A small gear pump in a prosthetic hand is driven by a toothed belt, GT2 with 2 mm pitch and 3 mm wide, from a motor pulley of 12 teeth, and must turn at half the motor's speed. Design the pulley on the pump's shaft. The shaft is 3.02 mm thick, stands 5.1 mm out of a flat deck, and has a flat 1.25 mm from its axis that starts 1.5 mm above the deck. The belt runs from 1.3 to 4.3 mm above the deck. A cover leaves a room of 17.4 mm diameter round the shaft, with its roof 5.5 mm above the deck. The pulley turns at up to 6,000 rpm either way with 25 N mm at most, and must come off for service. Yearly need: 200.

Half speed from 12 teeth means 24, so the pulley measures 14.8 mm over its teeth. It is turned from 7075 bar, the teeth are milled along the bar, and it is parted off at 4.6 mm. The tooth gaps are shaped to the belt. Plain slots 1.2 mm wide with sharp mouths wouldn't do: a GT2 tooth fills that width and flares by another 0.15 mm a side at its root, so the belt would ride on the edges and wear. Each gap is therefore 1.26 mm wide, which leaves the tooth 0.03 mm a side, and its mouths are rounded to 0.15 mm to make room for the flare. Its round floor lies 0.85 mm deep, which clears the tooth's 0.75 mm and leaves the flanks long enough for the mouths' radii.

There is one rim only, at the bottom: 0.7 mm thick and 0.8 mm proud of the teeth. The cover's roof, 0.4 mm above the pulley, keeps the belt from climbing off the other way. Without an upper rim the teeth can be milled from the open end down to the lower one, and the belt slips on from above.

The height leaves no room for a separate hub beside the belt. So the M2 set screw sits under the belt, 2.6 mm above the pulley's lower face, in line with a tooth gap, and sinks below the roots onto the shaft's flat. The flat carries the torque both ways. The bore of 3.07 mm slides over the shaft.

CAD program (FreeCAD, mm):

```python
"""Pump pulley. z = 0 is its lower face, which runs 0.5 above the deck."""

import math
import FreeCAD as App
import Part
from FreeCAD import Vector

PUMP_BORE = 3.07
BELT_PITCH = 2
PUMP_TEETH = 24
PULLEY_H = 4.6
PULLEY_RIM = 0.7
SET_SCREW_Z = 2.6
GAP_W, GAP_DEPTH, MOUTH_R = 1.26, 0.85, 0.15  # a gap for a GT2 tooth; its round mouths clear the flare at the tooth's root


def rod_x(x0, x1, y, z, d):
    return Part.makeCylinder(d / 2, x1 - x0, Vector(x0, y, z), Vector(1, 0, 0))


def pulley_radius(teeth):
    return round(teeth * BELT_PITCH / math.pi / 2 - 0.254, 2)  # GT2 pitch line offset


def polar(r, degrees):
    return r * math.cos(math.radians(degrees)), r * math.sin(math.radians(degrees))


def spun(point, degrees):
    c, s = polar(1, degrees)
    return point[0] * c - point[1] * s, point[0] * s + point[1] * c


def toothed_outline(r, teeth):
    """Gaps with round floors and round mouths; a gap lies on +x."""
    half = GAP_W / 2
    floor = r - GAP_DEPTH + half  # the middle of the floor's arc
    mx, my = math.sqrt((r - MOUTH_R) ** 2 - (half + MOUTH_R) ** 2), half + MOUTH_R  # the middle of a mouth's arc
    end = math.degrees(math.atan2(my, mx))  # where that arc runs into the tooth's top
    dx, dy = polar(MOUTH_R, (end - 90) / 2)
    edges = []
    for k in range(teeth):
        at = lambda x, y, turn=360 * k / teeth: Vector(*spun((x, y), turn), 0)
        curves = [
            Part.Arc(at(*polar(r, -end)), at(mx + dx, -my - dy), at(mx, -half)),
            Part.LineSegment(at(mx, -half), at(floor, -half)),
            Part.Arc(at(floor, -half), at(floor - half, 0), at(floor, half)),
            Part.LineSegment(at(floor, half), at(mx, half)),
            Part.Arc(at(mx, half), at(mx + dx, my + dy), at(*polar(r, end))),
            Part.Arc(at(*polar(r, end)), at(*polar(r, 180 / teeth)), at(*polar(r, 360 / teeth - end))),
        ]
        edges += [c.toShape() for c in curves]
    return Part.Face(Part.Wire(edges))


teeth = PUMP_TEETH
bore = PUMP_BORE
screw = 2

r = pulley_radius(teeth)
pulley = toothed_outline(r, teeth).extrude(Vector(0, 0, PULLEY_H))
pulley = pulley.fuse(Part.makeCylinder(r + 0.8, PULLEY_RIM)).removeSplitter()
pulley = pulley.cut(Part.makeCylinder(bore / 2, PULLEY_H + 2, Vector(0, 0, -1)))
pulley = pulley.cut(rod_x(0, r + 1, 0, SET_SCREW_Z, screw))

result = pulley
Part.show(result)
```
